End plug for the dry tubes of a robotic fish, through which the wires leave.
- Tube: 60 mm outside. From the end inward its bore is 55.6 mm for 6.5 mm, then tapers to 54.5 mm at 8.5 mm and keeps that to 21 mm.
- Three 3.4 mm screw holes lie 4.5 mm from the tube's end, at 0°, 110° and 250°.
- Watertight at 3 m depth. Inside pressure can reach 0.7 bar before a valve opens.
- Three M10 fittings with 20 mm of thread, heads 16.5 mm across outside, and nuts 15 mm across and 5 mm thick inside.
- In some tubes an M4 stud at the centre, 8 mm long, carries a tray with a battery; its thread must not open a leak path.
- The crew should see water behind the plug without opening it.
- It must come out by hand tools after months in place.
- Six a year.

To show a leak the plug must be clear, so it is turned from cast acrylic rod. The tool leaves acrylic matt, so the outer face and the floor of the recess are then polished.

Two O-rings of 2.5 mm cord sit in grooves 50.5 mm in diameter. In the 54.5 mm bore that leaves 2 mm, a squeeze of 20%. On the way in they pass the screw holes in the wider mouth, where they are not yet squeezed and cannot be cut.

M3 screws enter the plug's neck radially. At 0.7 bar the plug is pushed out with 0.07 × 2,333 mm² = 163 N, or 54 N a screw.

The end wall is 14 mm thick: the blind M4 hole with its drill point takes 12.3 mm and leaves 1.7 closed. Behind the wall a 44 mm recess makes room for the nuts. The three ports lie on a 12 mm radius, 20.8 mm apart, so the heads clear each other. Two notches in the flange let a screwdriver lever against the tube's end.

CAD program (CadQuery, mm):

```python
"""Wiring cap, the end plug with three ports. z = 0 is the tube's end, and z runs into the tube. CAPS also lists two sister caps."""

import cadquery as cq

PITCH = {2: 0.4, 3: 0.5, 4: 0.7, 5: 0.8, 6: 1, 7: 1, 8: 1.25, 10: 1.5}
TUBE_OD = 60
SEAT_D, MOUTH_D, RAMP = 54.5, 55.6, (6.5, 8.5)  # bored into each end; the O-rings pass the screw holes in the wider mouth
PLUG_D, PLUG_NECK_D, PLUG_L, CAP_FLANGE, FRONT_FLANGE_D = SEAT_D - 0.2, MOUTH_D - 0.2, 20, 6, 64
GROOVE_D = 50.5
GROOVE_W = 3.3
GROOVES = (9, 14.5)
RECESS_D, RECESS_Z, RETAINER_Z, RETAINER_THREAD = 44, 8, 4.5, 8.5
RETAINER_ANGLES = (0, 110, 250)  # uneven, so that each cap and each tube goes in one way round only
PRY_D, PRY_DEPTH, PRY_CIRCLE = 12, 2, 34  # two notches in each flange, for a screwdriver against the tube's end
PORT_D = 10.2
PORT_CIRCLE = 12
STANDOFF_THREAD = 9.2
TOP_TRAY_T = 8
TOP_TRAY_Z = -10
TOP_TRAY_SCREW_Z = TOP_TRAY_Z - TOP_TRAY_T / 2
CAPS = {  # ports, flange, and x of the tray's screw
    "wiring": (3, TUBE_OD, 0), "cooling": (2, TUBE_OD, TOP_TRAY_SCREW_Z), "front": (2, FRONT_FLANGE_D, None)}
SIDES = (-1, 1)


def turned(points):
    """The solid of a profile of radii and heights."""
    return cq.Workplane("XZ").polyline(points).close().revolve(360, (0, 0, 0), (0, 1, 0))


def tapped(d, depth):
    """A blind thread at its major diameter, with the tap drill going three pitches deeper."""
    core, deep = (d - PITCH[d]) / 2, depth + 3 * PITCH[d]
    return turned([(0, 1), (d / 2, 1), (d / 2, -depth), (core, -depth), (core, -deep), (0, -deep - 0.6 * core)])


def plug_profile(z):
    """Radius and height along a plug that starts at z: the neck for its screws, two O-ring grooves, then a lead-in."""
    r, neck = PLUG_D / 2, PLUG_NECK_D / 2
    cut = [p for g in GROOVES for p in ((r, z + g), (GROOVE_D / 2, z + g), (GROOVE_D / 2, z + g + GROOVE_W), (r, z + g + GROOVE_W))]
    return [(neck, z), (neck, z + RAMP[0]), (r, z + RAMP[1]), *cut, (r, z + PLUG_L - 1), (r - 0.5, z + PLUG_L)]


PRY_NOTCHES = [(0, side * PRY_CIRCLE) for side in SIDES]
kind = "wiring"

ports, flange, tray_screw = CAPS[kind]
r = flange / 2
cap = turned([(0, -CAP_FLANGE), (r - 1, -CAP_FLANGE), (r, 1 - CAP_FLANGE), (r, 0), *plug_profile(0),
              (RECESS_D / 2, PLUG_L), (RECESS_D / 2, RECESS_Z), (0, RECESS_Z)])
cap = cap.cut(
    cq.Workplane("XY", origin=(0, 0, -CAP_FLANGE))
    .polarArray(PORT_CIRCLE, 60, 240, ports)
    .circle(PORT_D / 2)
    .extrude(CAP_FLANGE + PLUG_L)
)
retainer = tapped(3, RETAINER_THREAD).rotate((0, 0, 0), (0, 1, 0), 90).translate((PLUG_NECK_D / 2, 0, RETAINER_Z))
for angle in RETAINER_ANGLES:
    cap = cap.cut(retainer.rotate((0, 0, 0), (0, 0, 1), angle))
cap = cap.cut(cq.Workplane("XY").pushPoints(PRY_NOTCHES).circle(PRY_D / 2).extrude(-PRY_DEPTH))
if tray_screw is not None:
    cap = cap.cut(tapped(4, STANDOFF_THREAD).translate((tray_screw, 0, RECESS_Z)))

result = cap
```
